The nose camera of a small drone tilts between two fixed side plates. One of these parts goes into the gap on each side, 1,000 a year in all. It must hold the angle the pilot sets by hand, against vibration and knocks, and turn with the camera.

Datum: the tilt axis where it leaves the camera's side. The camera's case is 19 mm square seen from the front, so its top lies 9.5 mm above the axis, and it is 12 mm deep. The plate's inner face is 3.5 mm away. An M2 screw on the axis passes through the plate and this part into the camera, and can be tightened to draw them together.

The plate also has an arc slot, 2.2 mm wide, at 7 mm radius from the axis. It runs from straight above the axis, where the camera looks level, to 45° behind that, where the camera looks up by 45°. A steel pin, 2 mm in diameter and 5 mm long, must travel in it with the camera and end the tilt.

Friction has to hold the angle, so the part should be springy and fill the gap under pressure. It is moulded in TPU, 3.7 mm thick for a 3.5 mm gap; tightening the screw squeezes it by 0.2 mm between camera and plate.

It must not slip on the camera, or the pin would no longer follow the tilt. A lip, 1.6 mm thick, therefore reaches 2.7 mm over the camera's flat top and locks the two together.

The pin sits in a 1.8 mm hole, 7 mm above the axis. The soft material grips it by 0.2 mm, and the pin's free end stands in the plate's slot. The screw's hole is 2.2 mm.

The body is 9 mm wide, less than the case's 12 mm depth, and rounded below the axis. Its sides taper by 1° away from the face on the camera, where the mould parts. The holding friction is still to be tested.

The model, in build123d:

```python
"""Camera cheek. Between the camera and a side plate, along z. Its lip lies on the camera's top, and its pin ends the tilt."""

from build123d import *

M2_HOLE = 2.2
CAGE_X = 13  # inner face of each side plate
CAMERA_W = 19
CHEEK_W, CHEEK_LIP, CHEEK_SQUEEZE = 9, (2.5, 1.6), 0.2  # soft cheeks, squeezed by the pivot screws, keep the tilt
STOP_R, STOP_PIN, STOP_BITE = 7, (2, 5), 0.2  # a pin in each cheek runs in the arc slot at this radius
DRAFT = 1


def outline(corners, plane=Plane.XY):
    """A closed sketch through corners (u, v, radius)."""
    with BuildSketch(plane) as sketch:
        with BuildLine():
            FilletPolyline(*[c[:2] for c in corners], radius=[c[2] for c in corners], close=True)
        make_face()
    return sketch.sketch


def flip_x(corners):
    return [(-u, v, r) for u, v, r in reversed(corners)]


def both_sides(half):
    return half + [c for c in flip_x(half) if c[0]]


thick, (reach, lip) = CAGE_X - CAMERA_W / 2 + CHEEK_SQUEEZE, CHEEK_LIP
top = CAMERA_W / 2 + lip
with BuildPart() as cheek:
    extrude(outline(both_sides([(CHEEK_W / 2, -CHEEK_W / 2, CHEEK_W / 2 - 0.5), (CHEEK_W / 2, top, 0.8)])), thick, taper=DRAFT)
    extrude(outline(both_sides([(CHEEK_W / 2, top - lip, 0.5), (CHEEK_W / 2, top, 0.8)])), -reach - CHEEK_SQUEEZE, taper=DRAFT)
    Hole(M2_HOLE / 2)
    with Locations((0, STOP_R)):
        Hole((STOP_PIN[0] - STOP_BITE) / 2)

result = cheek.part
```
